- Main conductor for one pole of a busbar chamber: 500 A in near the middle, out at both ends. It also serves another pole, turned end for end. 2,000 a year.
- Datum: the bar's middle, positions along it. Insulators with 40 mm faces and M8 screws stand at 0 and ±350.
- Feeder joint at -105: two M10 bolts, 62 apart.
- Outgoing posts at -298 and 178: each has two M10 bolts 40 apart and two 3 mm spring pins 14 apart.
- The M10 bolts come from the front into clinch nuts behind, whose shanks are 14 round and 3 long.
- The next bar, also 50 wide, lies beside this one in the same plane, 75 from middle to middle; keep 20 of air or more.
- A short circuit pushes the bar away from its neighbour with 15.2 N per mm. It may warm by 70 K.

I use 6101-T6, a conductor alloy with a yield of about 170 MPa, in stock flat bar 50 × 10. That is 500 mm², so 1 A/mm² in the plain bar, and it leaves 25 of air to the next one.

The push acts across the 50 mm width, the bar's strong direction. Over spans of 350 it gives at most 15.2 × 350² / 8 = 233 N·m, or 56 MPa beside the middle slot.

The bar is sawn to 730, which leaves 8 of metal beyond the end slots. At the insulators it has slots of 14 × 9: from the middle to an end it grows about 0.6 when hot, and each screw has 3 of room either way.

Six bolt holes of 11 have seats of 14, sunk 3.5 into the back. Those stay sharp, so that the nuts bite; the bolt holes' front mouths and the slots are broken by 0.3. Tin plating keeps the contact faces from oxidising.

The part in build123d (millimetres):

```python
"""Outer bar. L1 and, turned end for end, the neutral."""

from build123d import *

RAIL_Y = 350  # one in the middle, and one at each end outside the live cables' lanes
INSERT_THREAD = 8
BAR_WIDTH, BAR_THICK = 50, 10
BAR_LENGTH = 730
BAR_CORNER = 1
BAR_SLOT = 14  # lets the bar grow
POLES = (1.5, 0.5, -0.5, -1.5)  # L1, L2, L3 and N, in pitches above the middle
FEEDER, OUTGOING = 12, 10  # M12 at 45 N m and M10 at 28 N m, for DIN 46235 lugs with holes of 13 and 10.5
WAY_Y = 238
WAYS = ((-WAY_Y, OUTGOING), (0, FEEDER), (WAY_Y, OUTGOING))
LANE = {FEEDER: 70, OUTGOING: 40}  # from cable to cable
WAY_LANES = {FEEDER: (0,), OUTGOING: (-0.5, 0.5)}  # one terminal for the feeder; one each for ways below and above
DOWEL = 3
DOWEL_PITCH = {FEEDER: 30, OUTGOING: 14}
NUT_SEAT_DEEP = 3.5  # for a clinch nut's shank
JOINT = 10
JOINT_PITCH = 62
CLEARANCE = {6: 6.6, 8: 9, 10: 11, 12: 13}  # ISO 273
BAR_NUT = {10: (17.4, 7.5), 12: (20.6, 8.5)}  # self-clinching: outside and height
BAR_NUT_SHANK = {10: 14, 12: 17}
EDGE_BREAK = 0.3  # at the mouths of holes and on turned edges


def terminals(pole):
    """Place along the bar and thread of each way's terminal. They step sideways from pole to pole, so that every cable has a free lane."""
    return [(y - pole * LANE[size], size) for y, size in WAYS]


def on_riser(pole, size):
    return size == FEEDER and abs(pole) == POLES[0]


def risers(pole):
    return [y for y, size in terminals(pole) if on_riser(pole, size)]


def posts(pole, thread):
    return [y for y, size in terminals(pole) if size == thread and not on_riser(pole, size)]


def bolt_holes(pole, thread):
    """Places on the bar of its bolts with that thread."""
    lugs = [y + lane * LANE[thread] for y in posts(pole, thread) for lane in WAY_LANES[thread]]
    joints = [y + j * JOINT_PITCH / 2 for y in risers(pole) for j in (-1, 1) if thread == JOINT]
    return [(y, 0) for y in sorted(lugs + joints)]


def dowel_holes(pole):
    return sorted((y + j * pitch / 2, 0) for size, pitch in DOWEL_PITCH.items() for y in posts(pole, size) for j in (-1, 1))


def mouths(part):
    """The edges of all holes through a flat piece."""
    return [edge for face in part.faces().filter_by(Plane.XY) for wire in face.inner_wires() for edge in wire.edges()]


pole = POLES[0]

with BuildPart() as flat:
    with BuildSketch(Plane.YZ):
        RectangleRounded(BAR_WIDTH, BAR_THICK, BAR_CORNER, align=(Align.CENTER, Align.MIN))
    extrude(amount=BAR_LENGTH / 2, both=True)
    with BuildSketch():
        with GridLocations(RAIL_Y, 0, 3, 1):
            SlotOverall(BAR_SLOT, CLEARANCE[INSERT_THREAD])
        for size in BAR_NUT:
            for at in bolt_holes(pole, size):
                with Locations(at):
                    Circle(CLEARANCE[size] / 2)
    extrude(amount=BAR_THICK, mode=Mode.SUBTRACT)
    chamfer(mouths(flat.part), EDGE_BREAK)
    with BuildSketch():  # seats of the clinch nuts, left sharp
        for size, shank in BAR_NUT_SHANK.items():
            for at in bolt_holes(pole, size):
                with Locations(at):
                    Circle(shank / 2)
    extrude(amount=NUT_SEAT_DEEP, mode=Mode.SUBTRACT)
    with Locations(*dowel_holes(pole)):
        Hole(DOWEL / 2)

result = flat.part
```
